This case joins a robot's forearm to its elbow housing and encloses three greased gear pairs. 150 a year.

Datum: forearm axis; x=0 on the housing's front face, forward positive; coordinates (y,z).

Housing: opening y -164 to 129, floor z -140, corner sloping from (-144,-79) to (-19,-137), open upward. M12: (-181,-78) (-181,-24) (-181,45) (146,-60) (146,-18) (146,45) (-110,-124) (-42,-156) (28,-162) (92,-162). Pins: 10 round (-181,10), 8 diamond (146,14).

Motor plate at x=-115. M8: (-148,±25) (-75,±93) (18,±124) (113,±95) (113,0); 8 mm pins (-45,±107).

Gears with screws, x -108 to -27: 108 wheels on axis; 63 pinions at (-82.5,0) (49.5,±66); 80 hub on axis to the bearing.

Shaft bearing 90×13, rear face x=-3. Forearm: 90 spigot, 204 flange at x=55, twelve M10 on 184 circle from 15°.

Cable guard: M6 at x=13, y=-196, z=-95,-51. Customer's bracket: M12 at (12,143) (62,143), x=46.

Peak bending 16 kN·m. Grease must be renewable.

The opening is open at the top, so the case can be lowered in and drawn back against the housing. I therefore give it a flange on both sides and below, 28 thick and 25 under the screw heads, and none above. At 16 kN·m the most loaded M12 sees about 19 kN, against some 64 kN of preload in class 12.9.

It is a ductile iron sand casting, poured nose up and machined mainly from its two ends. The gear room is left as cast, with a wall of 21 mm at the mouth that takes the motor plate's M8 threads, growing to about 25 at its floor.

One 90 H7 bore, 58 deep, holds both the shaft bearing and the forearm's spigot, so tube and shaft share a centre line. A small shoulder stops the bearing.

Grease goes in and out through M10 × 1 plug holes at the top and the side. A ribbed lug on top takes the customer's bracket. It has one broad rib, from x=0 to 25: two narrow ones would leave a groove 10 wide and 8 deep across the mould's draw, and the pattern would tear the sand there.

CAD program (FreeCAD, mm):

```python
"""Gear case. Here the housing's front face lies at x = 330, and y and z start at the forearm's axis; only the CRADLE lists count z from FOREARM_RISE below it."""

import FreeCAD as App
import Part
from FreeCAD import Vector
import math

FOREARM_RISE = 250
STOCK = 3  # on cast faces that are machined
DRAFT = 1.5
LEAD_IN = 1
PITCH = {3: 0.5, 4: 0.7, 5: 0.8, 6: 1, 8: 1.25, 10: 1.5, 12: 1.75, 16: 2, 20: 2.5, 24: 3}
CLEARANCE = {3: 3.4, 4: 4.5, 5: 5.5, 6: 6.6, 8: 9, 10: 11, 12: 13.5, 16: 17.5, 20: 22}
COUNTERBORE = {4: 8, 5: 10, 6: 11, 8: 15, 10: 18, 12: 20, 16: 26, 20: 40}
TOOLING_HOLE = 7  # castings are screwed to the machine's table through these
AXES = {"x": Vector(1, 0, 0), "y": Vector(0, 1, 0), "z": Vector(0, 0, 1)}
CENTRE = (0, 0)


def polar(radius, angle, at=CENTRE):
    return (at[0] + radius * math.cos(math.radians(angle)), at[1] + radius * math.sin(math.radians(angle)))


def ring(radius, count, first=0, at=CENTRE):
    return [polar(radius, first + 360 * k / count, at) for k in range(count)]


def point(axis, s, spot=CENTRE):
    """s along the axis; spot holds the other two coordinates, in the order x, y, z."""
    u, v = spot
    return Vector(*{"x": (s, u, v), "y": (u, s, v), "z": (u, v, s)}[axis])


def bored(axis, d, start, end, spots):
    """Flat-bottomed cutters that begin 1 mm before start."""
    way = math.copysign(1, end - start)
    return [Part.makeCylinder(d / 2, abs(end - start) + 1, point(axis, start - way, spot), AXES[axis] * way) for spot in spots]


def seat(axis, d, start, end, at=CENTRE):
    """An H7 bore with a lead-in at its mouth."""
    way, r = math.copysign(1, end - start), d / 2
    return spun(axis, [(0, start - way), (r + LEAD_IN, start - way), (r + LEAD_IN, start), (r, start + way * LEAD_IN), (r, end), (0, end)], at)


def holes(axis, d, start, end, spots):
    return bored(axis, d, start, end + math.copysign(1, end - start), spots)


def reamed(axis, d, start, end, spots):
    way, r = math.copysign(1, end - start), d / 2
    deep = end + way * 0.6
    return [spun(axis, [(0, start - way), (r, start - way), (r, deep), (0, deep + way * 0.6 * r)], spot) for spot in spots]


def taps(axis, size, start, end, spots, pitch=0):
    pitch = pitch or PITCH[size]
    way, r = math.copysign(1, end - start), size / 2
    core, deep = r - pitch / 2, end + way * 3 * pitch
    outline = [(0, start - way), (r, start - way), (r, end), (core, end), (core, deep), (0, deep + way * 0.6 * core)]
    return [spun(axis, outline, spot) for spot in spots]


def plug_hole(axis, start, end, spot):
    """M10 x 1 for a grease plug."""
    return taps(axis, 10, start, end, [spot], 1)


class Bolts:
    """A set of cap screws, class 12.9, fitted with thread locker on degreased faces: their heads bear at head, and their thread begins at joint."""

    def __init__(self, axis, size, length, head, joint, spots):
        self.axis, self.size, self.length = axis, size, length
        self.head, self.joint, self.spots = head, joint, spots
        self.way = math.copysign(1, joint - head)
        self.thread_end = head + self.way * (length + 2 * PITCH[size])

    def at(self, centre):
        spots = [(u + centre[0], v + centre[1]) for u, v in self.spots]
        return Bolts(self.axis, self.size, self.length, self.head, self.joint, spots)

    def through(self):
        return holes(self.axis, CLEARANCE[self.size], self.head, self.joint, self.spots)

    def spot_faced(self, depth=STOCK):
        return bored(self.axis, COUNTERBORE[self.size], self.head - self.way * depth, self.head, self.spots)

    def tapped(self):
        return taps(self.axis, self.size, self.joint, self.thread_end, self.spots)


DIAMOND_STEP = 2


class Dowels:
    """ISO 2338 pins, half in each of two pieces. The last is a stepped diamond pin."""

    def __init__(self, axis, d, length, joint, spots):
        self.axis, self.d, self.length, self.joint, self.spots = axis, d, length, joint, spots

    def reamed(self, way):
        return reamed(self.axis, self.d, self.joint, self.joint + way * (self.length / 2 + 1), self.spots)

    def entered(self, way):
        """The holes of the piece that slides on."""
        end = self.joint + way * (self.length / 2 + 1)
        return reamed(self.axis, self.d, self.joint, end, self.spots[:-1]) + reamed(self.axis, self.d - DIAMOND_STEP, self.joint, end, self.spots[-1:])


R_BEARING_OUTSIDE = 90
SPACER = 54.5
GUARD_THICK = 3


def guard_bolts(guard_y, spots):
    """M6 screws through a guard and its spacers."""
    return Bolts("y", 6, 70, guard_y - GUARD_THICK / 2, guard_y + GUARD_THICK / 2 + SPACER, spots)


CRADLE, CRADLE_FACE = [(-40, 88, 24), (96, 90, 22), (138, 175, 24), (138, 300, 24), (-174, 300, 24), (-174, 156, 24)], (300, 330)  # the housing's rim: its outline, and the x of its back and front
CRADLE_BOLTS = Bolts("x", 12, 50, 355, CRADLE_FACE[1], [(-181, 172), (-181, 226), (-181, 295), (146, 190), (146, 232), (146, 295), (-110, 126), (-42, 94), (28, 88), (92, 88)])
CRADLE_DOWELS = [(-181, 260), (146, 264)]
GEAR_CASE = [(-130, -48, 30), (-5, -106, 30), (95, -106, 30), (95, 106, 30), (-5, 106, 30), (-130, 48, 30)]
GEAR_CASE_WALL, MOTOR_PLATE, GEAR_ROOM_END, NOSE_R, NOSE_FACE = 25, (195, 215), 318, 108, 385
CASE_LUG = [(8, 124, 16), (66, 124, 16), (66, 141, 16), (8, 141, 16)]
LUG_RIB, LUG_RIB_HIGH = (327, 355), 8  # one broad rib, as a groove between two would lie across the mould's draw
MOTOR_PLATE_BOLTS = Bolts("x", 8, 25, 204, MOTOR_PLATE[1], [(y, way * z) for y, z in ((-148, 25), (-75, 93), (18, 124), (113, 95)) for way in (-1, 1)] + [(113, 0)])
MOTOR_PLATE_DOWELS = Dowels("x", 8, 24, MOTOR_PLATE[1], [(-45, -107), (-45, 107)])
ROOT_BOLTS = Bolts("x", 10, 40, 405, NOSE_FACE, ring(92, 12, 15))
CASE_BOLTS = CRADLE_BOLTS.at((0, -FOREARM_RISE))
CASE_DOWELS = Dowels("x", 10, 24, CRADLE_FACE[1], [(y, z - FOREARM_RISE) for y, z in CRADLE_DOWELS])
ELBOW_GUARD_BOLTS = guard_bolts(-252, [(343, -95), (343, -51)])
R_BEARING_AT, CASE_PLUG, CASE_TOP, CASE_OUTLET, CASE_SIDE = 327, (262, 45), 136, (262, 0), 126


def belt(axis, s, circles, inset=0.0):
    """An outline of tangents round circles (u, v, radius), counterclockwise."""
    rounds = [((u, v), r - inset) for u, v, r in circles]
    normals = [math.degrees(math.atan2(b[1] - a[1], b[0] - a[0]) - math.acos((ra - rb) / math.hypot(b[0] - a[0], b[1] - a[1]))) for (a, ra), (b, rb) in zip(rounds, rounds[1:] + rounds[:1])]
    edges = []
    for k, (at, r) in enumerate(rounds):
        come, go, (next_at, next_r) = normals[k - 1], normals[k], rounds[(k + 1) % len(rounds)]
        sweep = (go - come) % 360
        edges.append(Part.Arc(*(point(axis, s, polar(r, come + sweep * f, at)) for f in (0, 0.5, 1))).toShape())
        edges.append(Part.LineSegment(point(axis, s, polar(r, go, at)), point(axis, s, polar(next_r, go, next_at))).toShape())
    return Part.Wire(edges)


def corners(low, high, r):
    return [(low[0] + r, low[1] + r, r), (high[0] - r, low[1] + r, r), (high[0] - r, high[1] - r, r), (low[0] + r, high[1] - r, r)]


def pad(axis, circles, start, end, edge=0, draft=DRAFT):
    """An outline drawn from start to end with draft, and rounded there."""
    inset = abs(end - start) * math.tan(math.radians(draft))
    if inset > 0:
        body = Part.makeLoft([belt(axis, start, circles), belt(axis, end, circles, inset)], True, True)
    else:
        body = Part.Face(belt(axis, start, circles)).extrude(AXES[axis] * (end - start))
    if edge:
        body = body.makeFillet(edge, [e for e in body.Edges if all(abs(v.Point.dot(AXES[axis]) - end) < 1e-3 for v in e.Vertexes)])
    return body


def half_section(axis, points, at=CENTRE):
    """A face on one side of the axis through (radius, s), or (radius, s, fillet)."""
    outward = point(axis, 0, (1, 0))
    spots = [point(axis, p[1], at) + outward * p[0] for p in points]
    edges, ends = [], []
    for k, p in enumerate(points):
        corner = spots[k]
        if len(p) == 3:
            radius = p[2]
            back = (spots[k - 1] - corner).normalize()
            on = (spots[(k + 1) % len(spots)] - corner).normalize()
            half = back.getAngle(on) / 2
            reach = radius / math.tan(half)
            middle = corner + (back + on).normalize() * (radius / math.sin(half) - radius)
            ends.append((corner + back * reach, middle, corner + on * reach))
        else:
            ends.append((corner, None, corner))
    for this, following in zip(ends, ends[1:] + ends[:1]):
        if this[1] is not None:
            edges.append(Part.Arc(*this).toShape())
        edges.append(Part.LineSegment(this[2], following[0]).toShape())
    return Part.Face(Part.Wire(edges))


def spun(axis, points, at=CENTRE):
    return half_section(axis, points, at).revolve(point(axis, 0, at), AXES[axis], 360)


def gear_case_skin():
    parting = CRADLE_FACE[1] - STOCK
    flange = [(y, z - FOREARM_RISE, r) for y, z, r in CRADLE]
    flange[4:4] = [(95, 106, 32), (-5, 106, 32)]
    skin = pad("x", [(y, z, r + 2) for y, z, r in GEAR_CASE], parting, MOTOR_PLATE[1] - STOCK, draft=1)
    for piece in (
        pad("x", flange, parting, CASE_BOLTS.head + STOCK, edge=5),
        spun("x", [(0, 350), (NOSE_R + 22, 350), (NOSE_R, 380, 10), (NOSE_R - 0.5, NOSE_FACE + STOCK), (0, NOSE_FACE + STOCK)]),
        pad("x", CASE_LUG, parting, 376, edge=5),
        pad("x", [(y, z, r + LUG_RIB_HIGH) for y, z, r in CASE_LUG], *LUG_RIB, edge=2),
    ):
        skin = skin.fuse(piece).removeSplitter()
    skin = skin.cut(pad("x", [(y, z, r - GEAR_CASE_WALL + 4) for y, z, r in GEAR_CASE], MOTOR_PLATE[1] - 5, GEAR_ROOM_END, edge=4, draft=1))
    skin = skin.cut(spun("x", [(0, 310), (42.5, 310), (42, parting), (43, NOSE_FACE + 5), (0, NOSE_FACE + 5)]))
    return skin.removeSplitter()


case = gear_case_skin()

# faces and seats first, then all the holes
case = case.cut(pad("x", corners((-170, -146), (135, 146), 10), MOTOR_PLATE[1] - STOCK - 1, MOTOR_PLATE[1], draft=0))
island = [(y, z, r + 3) for y, z, r in GEAR_CASE]
shoulder = pad("x", [(y, z, r + 66) for y, z, r in island], CRADLE_FACE[1] - STOCK - 1, CRADLE_FACE[1], draft=0)
case = case.cut(shoulder.cut(pad("x", island, CRADLE_FACE[1] - STOCK - 2, CRADLE_FACE[1] + 1, draft=0)))
case = case.cut(bored("x", 2 * NOSE_R + 8, NOSE_FACE + STOCK, NOSE_FACE, [CENTRE])[0])
case = case.cut(seat("x", R_BEARING_OUTSIDE, NOSE_FACE, R_BEARING_AT))

case = case.cut(
    CASE_BOLTS.spot_faced()
    + bored("y", 20, ELBOW_GUARD_BOLTS.joint - STOCK, ELBOW_GUARD_BOLTS.joint, ELBOW_GUARD_BOLTS.spots)
)
case = case.cut(
    MOTOR_PLATE_BOLTS.tapped()
    + MOTOR_PLATE_DOWELS.reamed(1)
    + CASE_DOWELS.entered(1)
    + CASE_BOLTS.through()
    + ROOT_BOLTS.tapped()
    + ELBOW_GUARD_BOLTS.tapped()
    + taps("x", 12, 376, 352, [(12, 143), (62, 143)])  # for the user's equipment
    + plug_hole("z", CASE_TOP, 110, CASE_PLUG)
    + plug_hole("y", CASE_SIDE, 102, CASE_OUTLET)
    + holes("x", TOOLING_HOLE + 1, NOSE_FACE + STOCK, GEAR_ROOM_END, ring(64, 4, 45))
)

result = case.removeSplitter()
Part.show(result)
```
